Each arm of our brick-built quadcopter is a sandwich: the same plate above and below, with the frame's stub and the motor pod's tang between. I need that plate.

Measure from the frame's first stud, outward. The stub has studs at 0 and 8 mm and ends at 11.9 mm. The tang starts at 20.1 mm and has studs at 24 and 32 mm. Both are 4 mm thick, with studs on top and matching sockets below. Studs are 4.85 mm across and 3 mm high. A leg presses on under the lower plate at 24 and 32 mm.

Stay within a strip 8 mm wide, from -4 to 36 mm, because other bricks sit alongside. The layer height is 4 mm.

A hard landing pulls or pushes about 10 N along each plate. Children will take it apart often. Quantity: 800,000 a year, from moulds without side movements.

Because one plate serves both above and below, it needs studs on top and sockets underneath. That makes a five-stud plate of 39.8 x 7.8 x 4 mm, which leaves 0.2 mm to its neighbours on the grid.

It is injection moulded in ABS, stiff enough to keep its grip and cheap at this number. The walls are 1.2 mm. The two side walls alone give 2 × 1.2 × 2.8 = 6.7 mm², so a direct pull of 10 N is 1.5 MPa.

Each stud is held at four places, by ribs on the walls and hollow 3.2 mm pins between the studs, all touching a 4.8 mm circle. The grip is 0.05 mm. The socket is 2.8 mm deep; a recess 0.3 mm deeper lets the 3 mm stud go home. The studs are cored from below to an end wall of 1.2 mm, which avoids thick lumps. The gate sits in the top of one stud.

The model, in FreeCAD:

```python
"""Arm plate. The origin is the middle of its underside, 16 mm outward from the frame's first stud; x runs along the arm."""

import math
import FreeCAD as App
import Part
from FreeCAD import Vector

PITCH = 8
PLATE_H = 4
PLAY = 0.2                      # between neighbouring plates
PLATE_W = PITCH - PLAY
WALL = 1                        # least wall
BRICK_WALL = 1.2
DRAFT = 0.5
EDGE = 0.15
SOCKET_D = 4.8                  # circle between ribs and pins
SOCKET_DEPTH = PLATE_H - BRICK_WALL
STUD_ROOM_D, STUD_ROOM_DEPTH = 4.7, 3.1 # recess over each stud place
STUD_D = SOCKET_D + 0.05        # grips on the ribs by 0.05; the tools hold studs and ribs to 0.01
STUD_H = 3
STUD_EDGE = 0.4
STUD_CORE_D = 2.6
STUD_ROOF = 1.2
PIN_D = PITCH - SOCKET_D
PIN_CORE_D = 1.2
GRIP_RIB_W = 1.2
GATE_DIMPLE_D, GATE_DIMPLE_DEPTH, GATE_PIP_D = 2.4, 0.2, 0.9
ARM_STUDS = 5


def row(count, centre=0):
    return [(centre + (k - (count - 1) / 2) * PITCH, 0) for k in range(count)]


def between(places):
    return [((a[0] + b[0]) / 2, (a[1] + b[1]) / 2) for a, b in zip(places, places[1:])]


def drafted_block(length, width, height):
    """A block centred on the origin, standing on z = 0, its sides leaning inward by DRAFT."""
    x, y = length / 2, width / 2
    lean = height * math.tan(math.radians(DRAFT))
    block = Part.makeWedge(-x, 0, -y, -y + lean, -x + lean, x, height, y, y - lean, x - lean)
    block.rotate(Vector(0, 0, 0), Vector(1, 0, 0), 90)
    return block


def stud():
    part = Part.makeCylinder(STUD_D / 2, STUD_H)
    top = [e for e in part.Edges if e.CenterOfMass.z > STUD_H - 0.001]
    return part.makeFillet(STUD_EDGE, top)


def stud_core():
    """The hollow under a stud, from the underside of the wall that carries it."""
    height = BRICK_WALL + STUD_H - STUD_ROOF
    top_r = STUD_CORE_D / 2 - height * math.tan(math.radians(2 * DRAFT))
    return Part.makeCone(STUD_CORE_D / 2, top_r, height, Vector(0, 0, -BRICK_WALL))


def gate_dimple():
    """The ring sunk round the gate's pip in the top of a stud."""
    inner, outer = GATE_PIP_D / 2, GATE_DIMPLE_D / 2
    slope = GATE_DIMPLE_DEPTH / math.tan(math.radians(60))
    floor = STUD_H - GATE_DIMPLE_DEPTH
    profile = Part.makePolygon([
        Vector(inner, 0, STUD_H),
        Vector(inner + slope, 0, floor),
        Vector(outer - slope, 0, floor),
        Vector(outer, 0, STUD_H),
        Vector(inner, 0, STUD_H),
    ])
    return Part.Face(profile).revolve(Vector(0, 0, 0), Vector(0, 0, 1), 360)


def grips(pins, ribs):
    """Hollow pins between the stud places, and ribs (x, y, bearing) on the walls beside them."""
    solids = []
    for x, y in pins:
        pin = Part.makeCylinder(PIN_D / 2, SOCKET_DEPTH, Vector(x, y, 0))
        solids.append(pin.cut(Part.makeCylinder(PIN_CORE_D / 2, SOCKET_DEPTH, Vector(x, y, 0))))
    for x, y, bearing in ribs:
        rib = Part.makeBox(WALL, GRIP_RIB_W, SOCKET_DEPTH, Vector(SOCKET_D / 2, -GRIP_RIB_W / 2, 0))
        rib.rotate(Vector(0, 0, 0), Vector(0, 0, 1), bearing)
        rib.translate(Vector(x, y, 0))
        solids.append(rib)
    return solids


def stud_rooms(places):
    return [Part.makeCone(STUD_ROOM_D / 2, STUD_ROOM_D / 2 - EDGE, STUD_ROOM_DEPTH - SOCKET_DEPTH,
                          Vector(x, y, SOCKET_DEPTH)) for x, y in places]


def row_ribs(places):
    return [(x, y, side) for x, y in places for side in (90, -90)] + [(*places[0], 180), (*places[-1], 0)]


ARM_GATE = 3
count = ARM_STUDS
studded = range(ARM_STUDS)
gated = ARM_GATE

places = row(count)
part = drafted_block(count * PITCH - PLAY, PLATE_W, PLATE_H)
part = part.cut(drafted_block(count * PITCH - PLAY - 2 * BRICK_WALL, PLATE_W - 2 * BRICK_WALL, SOCKET_DEPTH))
part = part.multiFuse(grips(between(places), row_ribs(places))).removeSplitter()
part = part.cut(stud_rooms([places[k] for k in studded]))

tops = [Vector(*places[k], PLATE_H) for k in studded]
part = part.multiFuse([stud().translated(p) for p in tops]).removeSplitter()
part = part.cut([stud_core().translated(p) for p in tops])
part = part.cut(gate_dimple().translated(Vector(*places[gated], PLATE_H)))

result = part.removeSplitter()
Part.show(result)
```
